Link a robot's blower to its dust drawer: filtered air to the blower's inlet, exhaust back out through the drawer. Flow is up to 7 l/s with the way open; suction reaches 2,000 Pa with it blocked.

Datum: the blower's axis at its top face; x right, y forward, z up.

- Inlet: 26 mm hole on the axis, with a 2.3 mm foam ring on it.
- Outlet: faces rearward at y -32.5, x -33 to -15, z -18 to 0, with 2.5 mm foam on it.
- Drawer ports, to meet a seal at y -91: exhaust x -50 to -32.8, z -2.8 to 12.9; suction x -27.6 to 9, z 3.5 to 12.9.
- Posts: tops at z -8, 2.3 mm pilot holes at (-46, -41) and (23, -30).
- Limits: a wall at x -52.7, a roof at z 18.3, the blower's round body of radius 33 from z -18 to 0, and a bulkhead at y -90 to -87.4, whose gap is open above z -8 and left of x 12.4. Below lies the brush head, an arch of radius 22 about y -60, z -34, which can rise 3 mm.

100,000 a year.

Both streams run between the same two neighbours, so one ABS moulding carries them side by side, with a thin wall between. It is an open tray with 1.5 mm walls, and a flat lid is welded on top. Moulded closed, the bent channels could not release their cores.

The floor lies at z -8, just above the brush head at its highest. Ahead of the head, the exhaust channel dips to z -18 and takes the blower's outlet at full height. Over the blower the floor steps up to z 1.5, which squeezes the inlet's foam from 2.3 to 1.5 mm. The front wall does the same to the outlet's foam.

The ports match the drawer's. At 7 l/s the air passes suction at 20 m/s (344 mm²) and exhaust at 26 m/s (270 mm²). Two low ears take the screws. The wall above them leans 0.6° inward on its way up, between side edges that lean 3.5°, so the mould can reach down to them.

The part in FreeCAD (millimetres):

```python
"""Air duct. The brief's datum lies at (-50, 50, 53) here; the axes point the same way."""

import FreeCAD as App
import Part
from FreeCAD import Vector
from math import acos, atan2, cos, degrees, hypot, radians, sin, tan

DRAFT = 0.6
THIN_FILLET = 0.8
SHUT_OFF = 3.5  # the lean of an edge along which a mould's halves shut on each other
CLEAR = 3.2


def polar(radius, angle, at=(0, 0)):
    return at[0] + radius * cos(radians(angle)), at[1] + radius * sin(radians(angle))


MOUTH_Y = -41
FAN = (-50, 50)
FAN_Z = (35, 53)
FAN_INLET = 26
SNOUT_X = (-83, -65)
DUCT_X, DUCT_Y, DUCT_Z, DUCT_STEP, DUCT_WALL, DUCT_SCREWS = (-102, -38), 16, (45, 69), 54.5, 1.5, [(-96, 9), (-27, 20)]
EXHAUST_PORT, SUCTION_PORT = (-100, -82.8, 50.2, 65.9), (-77.6, -41, 56.5, 65.9)


def rect(x0, x1, y0, y1):
    return [(x0, y0), (x1, y0), (x1, y1), (x0, y1)]


def shrink(points, distance):
    """The corners of an anticlockwise polygon whose sides all move inward."""
    moved = []
    for k, (x, y) in enumerate(points):
        before, after = points[k - 1], points[(k + 1) % len(points)]
        a = Vector(before[1] - y, x - before[0], 0).normalize()
        b = Vector(y - after[1], after[0] - x, 0).normalize()
        step = (a + b) * (distance / (1 + a.dot(b)))
        moved.append((x + step.x, y + step.y))
    return moved


def tangent(a, b):
    """The outward direction of the line that runs anticlockwise from circle a to circle b, each (centre, radius)."""
    (p, r), (q, s) = a, b
    return degrees(atan2(q[1] - p[1], q[0] - p[0]) - acos((r - s) / hypot(q[0] - p[0], q[1] - p[1])))


def hull(circles, z):
    """The outline of a band laid round circles (centre, radius), listed anticlockwise."""
    ways = [tangent(a, b) for a, b in zip(circles, circles[1:] + circles[:1])]
    edges = []
    for k, (at, radius) in enumerate(circles):
        sweep, (onward, next_radius) = (ways[k] - ways[k - 1]) % 360, circles[(k + 1) % len(circles)]
        arc = [Vector(*polar(radius, ways[k - 1] + sweep * part, at), z) for part in (0, 0.5, 1)]
        edges.append(Part.Arc(*arc).toShape())
        edges.append(Part.LineSegment(arc[2], Vector(*polar(next_radius, ways[k], onward), z)).toShape())
    return Part.Wire(edges)


def flat_sided(first, last, start, end):
    """A solid with flat sides between two polygons that have their corners in the same order."""
    a = [Vector(x, y, start) for x, y in first]
    b = [Vector(x, y, end) for x, y in last]
    outlines = [[a[k - 1], a[k], b[k], b[k - 1]] for k in range(len(a))] + [a, b]
    faces = [Part.Face(Part.makePolygon(outline + outline[:1])) for outline in outlines]
    return Part.makeSolid(Part.makeShell(faces))


def prism(points, start, end, taper=DRAFT):
    """A solid from one level to another; it narrows by the taper on its way."""
    return flat_sided(points, shrink(points, abs(end - start) * tan(radians(taper))), start, end)


def band(circles, start, end, taper=DRAFT):
    """A solid on the outline of a hull, from one level up to another: a flat-sided core and a piece of a cone at each circle."""
    lean = (end - start) * tan(radians(taper))
    ways = [tangent(a, b) for a, b in zip(circles, circles[1:] + circles[:1])]
    first, last, cones = [], [], []
    for k, (at, radius) in enumerate(circles):
        first += [polar(radius, ways[k - 1], at), at, polar(radius, ways[k], at)]
        last += [polar(radius - lean, ways[k - 1], at), at, polar(radius - lean, ways[k], at)]
        cone = Part.makeCone(radius, radius - lean, end - start, Vector(*at, start), Vector(0, 0, 1), (ways[k] - ways[k - 1]) % 360)
        cones.append(cone.rotated(Vector(*at, start), Vector(0, 0, 1), ways[k - 1]))
    return flat_sided(first, last, start, end).multiFuse(cones).removeSplitter()


def port(sizes, y0, y1, radius):
    x0, x1, z0, z1 = sizes
    box = Part.makeBox(x1 - x0, y1 - y0, z1 - z0, Vector(x0, y0, z0))
    return box.makeFillet(radius, [e for e in box.Edges if e.BoundBox.YLength > 1])


def bore(diameter, at, start, end):
    return Part.makeCylinder(diameter / 2, end - start, Vector(*at, start))


DUCT_TURN_Y, DUCT_PORT_DEPTH = -20, DUCT_WALL + 1.2  # where the exhaust channel turns toward the fan; the ports reach past the fillets


def duct_plan(inset=0):
    return [(DUCT_X[0] + inset, MOUTH_Y + inset), (DUCT_X[1] - inset, MOUTH_Y + inset), (DUCT_X[1] - inset, DUCT_Y - inset), (SNOUT_X[0] - 2 + inset, DUCT_Y - inset), (DUCT_X[0] + inset, DUCT_TURN_Y)]


def duct_tongue(inset, start, end):
    """The neck that runs from the duct to the fan, and the disc over the fan."""
    left, right, fan = ((SNOUT_X[1] + 3, DUCT_Y - 6), 3 - inset), ((DUCT_X[1] - 3, DUCT_Y - 6), 3 - inset), (FAN, 12 - inset)
    east, west = tangent(right, fan), tangent(fan, left)
    neck = prism([polar(left[1], west, left[0]), polar(right[1], east, right[0]), polar(fan[1], east, FAN), polar(fan[1], west, FAN)], start, end)
    # the neck ends within the disc
    neck = neck.common(Part.makeBox(60, FAN[1] - 5, 40, Vector(-80, 0, 40))).Solids[0]
    height, radius = start - end, 18 - inset
    disc = Part.makeCone(radius - height * tan(radians(DRAFT)), radius, height, Vector(*FAN, end))
    return neck, disc.rotated(Vector(*FAN, 0), Vector(0, 0, 1), -90)  # the cone's seam lies within the neck


PARTITION_X = (EXHAUST_PORT[1] + SUCTION_PORT[0]) / 2


def duct_partition():
    middle = PARTITION_X
    return [(middle - 0.8, MOUTH_Y), (middle + 0.8, MOUTH_Y), (middle + 0.8, -30), (SNOUT_X[1] + 1.6, 0), (SNOUT_X[1] + 1.6, DUCT_Y), (SNOUT_X[1], DUCT_Y), (SNOUT_X[1], 0), (middle - 0.8, -30)]


def duct_ears(grow=0):
    return [[(at, 4 + grow), (root, 4.5 + grow)] for at, root in zip(DUCT_SCREWS, ((-88, -2), (-43, 0)))]


def over_ears():
    """Where the wall drafts upward, so that the mould can reach down to the ears."""
    return [band(ear, *DUCT_Z, -SHUT_OFF) for ear in duct_ears(0.7)]


def duct_sump(inset, top, back):
    """Ahead of the brush hood, the exhaust channel dips to the full height of the fan's outlet."""
    floor, low = DUCT_Z[0] + DUCT_WALL, FAN_Z[0] + inset
    side = [(1.3 * inset, floor), (10 + 0.45 * inset, low), (DUCT_Y + 1, low), (DUCT_Y + 1, top), (1.3 * inset, top)]
    outline = Part.makePolygon([Vector(-100, y, z) for y, z in side + side[:1]])
    room = prism(rect(SNOUT_X[0] - DUCT_WALL + inset, SNOUT_X[1] + DUCT_WALL - inset, -10, back), DUCT_Z[1], low - 1)
    return Part.Face(outline).extrude(Vector(100, 0, 0)).common(room).Solids[0]


def duct_body():
    """The outside of the duct and its sump, cut to the plan from a wider block."""
    low, top = DUCT_Z
    block = Part.makeBox(100, DUCT_Y + 51, 30, Vector(-120, -50, low))
    block = block.fuse(duct_sump(0, low + DUCT_WALL + 0.1, DUCT_Y + 5)).removeSplitter()
    block = block.makeFillet(THIN_FILLET, [e for e in block.Edges if abs(e.CenterOfMass.z - low) < 0.01 and 1 < e.CenterOfMass.y < 12])
    return prism(duct_plan(), top, FAN_Z[0] - 1).common(block).removeSplitter()


def is_tongue_joint(edge):
    """The inside corners where the tongue meets the duct, and where it widens round the fan."""
    at = edge.CenterOfMass
    if abs(at.z - DUCT_STEP) < 0.01:
        return at.y < DUCT_Y
    return abs(at.z - (DUCT_STEP + DUCT_Z[1]) / 2) < 0.5 and at.y < 40


def is_room_corner(edge):
    """The floor's edges and the upright corners, but not the partition's two bends into the rooms."""
    at = edge.CenterOfMass
    bends = ((PARTITION_X - 0.8, -30), (SNOUT_X[1] + 1.6, 0))
    return at.z < DUCT_Z[1] - 0.01 and all(hypot(at.x - x, at.y - y) > 1 for x, y in bends)


def make_air_duct():
    """Two channels side by side: filtered air from the drawer to the blower's inlet, and the exhaust back to the drawer."""
    low, top = DUCT_Z
    neck, disc = duct_tongue(0, top, DUCT_STEP)
    part = duct_body().fuse(neck.fuse(disc).removeSplitter()).removeSplitter()
    part = part.makeFillet(THIN_FILLET, [e for e in part.Edges if is_tongue_joint(e)])

    for ear in duct_ears():
        part = part.fuse(Part.Face(hull(ear, low)).extrude(Vector(0, 0, DUCT_WALL))).removeSplitter()
    limit = prism(duct_plan(-0.8), low, top)
    for wall in over_ears():
        part = part.fuse(wall.common(limit)).removeSplitter()

    floor = low + DUCT_WALL
    rooms = prism(duct_plan(DUCT_WALL), top, floor).cut(prism(duct_partition(), top, floor, -DRAFT))
    for room in rooms.Solids:
        part = part.cut(room.makeFillet(THIN_FILLET, [e for e in room.Edges if is_room_corner(e)]))

    floor = DUCT_STEP + DUCT_WALL
    neck, disc = duct_tongue(DUCT_WALL + 0.15, top, floor)
    # the neck's ends open into the suction channel and the disc
    part = part.cut(neck.makeFillet(THIN_FILLET, [e for e in neck.Edges if e.CenterOfMass.z < floor + 0.01 and 20 < e.CenterOfMass.y < 40]))
    part = part.cut(disc.makeFillet(THIN_FILLET, [e for e in disc.Edges if e.CenterOfMass.z < floor + 0.01]))

    sump = duct_sump(DUCT_WALL, top, DUCT_Y - DUCT_WALL)
    part = part.cut(sump.makeFillet(THIN_FILLET, [e for e in sump.Edges if e.CenterOfMass.z < top - 1 and e.CenterOfMass.y > 3]))

    for sizes in (EXHAUST_PORT, SUCTION_PORT):
        part = part.cut(port(sizes, MOUTH_Y - 1, MOUTH_Y + DUCT_PORT_DEPTH, 2))
    fan_port = (SNOUT_X[0] + 1.5, SNOUT_X[1] - 1, FAN_Z[0] + DUCT_WALL + 0.3, FAN_Z[1] - 1.2)
    part = part.cut(port(fan_port, DUCT_Y - DUCT_PORT_DEPTH, DUCT_Y + 1, 1))
    part = part.cut(bore(FAN_INLET, FAN, DUCT_STEP, DUCT_STEP + DUCT_WALL))
    for at in DUCT_SCREWS:
        part = part.cut(bore(CLEAR, at, low, low + DUCT_WALL))
    return part.removeSplitter()


result = make_air_duct()
Part.show(result)
```
